- Joins a worm reducer to the underside of a positioner's cradle plate and steadies the reducer's long output shaft.
- Datum: the reducer's face. The cradle plate's underside is 45 mm above it; the plate is 12 mm thick and has a 60 mm bore on the shaft's axis.
- Reducer: spigot 80 mm across and 3 mm high, four M8 threads on a 95 mm circle. The plate has clearance holes to match.
- The shaft is 25 mm thick. It carries a pinion whose teeth mesh 95 mm above the datum and are pushed sideways with 2 kN.
- A 6005 ball bearing, 25 x 47 x 12 mm, is to support the shaft near the pinion, without standing above the plate.
- The whole drive tilts through 90° with the cradle.
- 120 a year.

Reducer spigot, bearing and plate bore must share one axis, which makes this a turned part. It is 6061-T6, anodised: a thick ring that hangs on a tilting cradle is better light, and its stresses are low.

The body is 114 mm across and 45 mm high. A recess 80 mm wide and 4 mm deep takes the 3 mm spigot. Above, a pilot of 60 mm less 0.04 mm enters the plate by 8 mm.

The bearing sits inside that pilot, from 41 to 53 mm, with 6.5 mm of wall around it. This cuts the shaft's overhang from 95 mm at the reducer's face to 48 mm at the bearing. Bending stress in the shaft falls from about 124 to 63 MPa.

Four 9 mm holes run right through on the 95 mm circle. Long M8 screws can then clamp plate, neck and reducer together, and the aluminium needs no threads.

The part in CadQuery (millimetres):

```python
"""Drive neck."""

import cadquery as cq

CLEAR = {3: 3.4, 4: 4.5, 5: 5.5, 6: 6.6, 8: 9, 10: 11, 12: 13.5}  # ISO 273 medium
LEAD_IN = 0.5  # chamfer on turned ends, shoulders and seats
SLIP = 0.04  # comes off a shaft or pilot in a machined bore
TIGHT = 0.02  # a bearing's outer ring in its seat, against a shoulder

WORM_63_SPIGOT, WORM_63_CIRCLE, WORM_63_BOLT = 80, 95, 8  # NMRV 063, output 25
B6005 = (25, 47, 12)
NECK_H, NECK_PILOT = 45, 60
NECK_D, NECK_BORE = 114, 41
TOP = NECK_H + 8

body_r = NECK_D / 2
pilot_r = (NECK_PILOT - SLIP) / 2
spigot_r = WORM_63_SPIGOT / 2
bore_r = NECK_BORE / 2
seat_r = (B6005[1] - TIGHT) / 2
seat_z = NECK_H - 4

# (radius, z) up the outside, then down the inside
profile = [
    (body_r - LEAD_IN, 0),
    (body_r, LEAD_IN),
    (body_r, NECK_H - LEAD_IN),
    (body_r - LEAD_IN, NECK_H),
    (pilot_r, NECK_H),
    (pilot_r, TOP - LEAD_IN),
    (pilot_r - LEAD_IN, TOP),
    (seat_r + LEAD_IN, TOP),
    (seat_r, TOP - LEAD_IN),
    (seat_r, seat_z),
    (bore_r + LEAD_IN, seat_z),
    (bore_r, seat_z - LEAD_IN),
    (bore_r, 4 + LEAD_IN),
    (bore_r + LEAD_IN, 4),
    (spigot_r, 4),
    (spigot_r, LEAD_IN),
    (spigot_r + LEAD_IN, 0),
]

neck = cq.Workplane("XZ").polyline(profile).close().revolve(360, (0, 0), (0, 1))

bolt_holes = (
    cq.Workplane("XY", origin=(0, 0, -0.5))
    .polarArray(WORM_63_CIRCLE / 2, 45, 360, 4)
    .circle(CLEAR[WORM_63_BOLT] / 2)
    .extrude(NECK_H + 1)
)

result = neck.cut(bolt_holes)
```
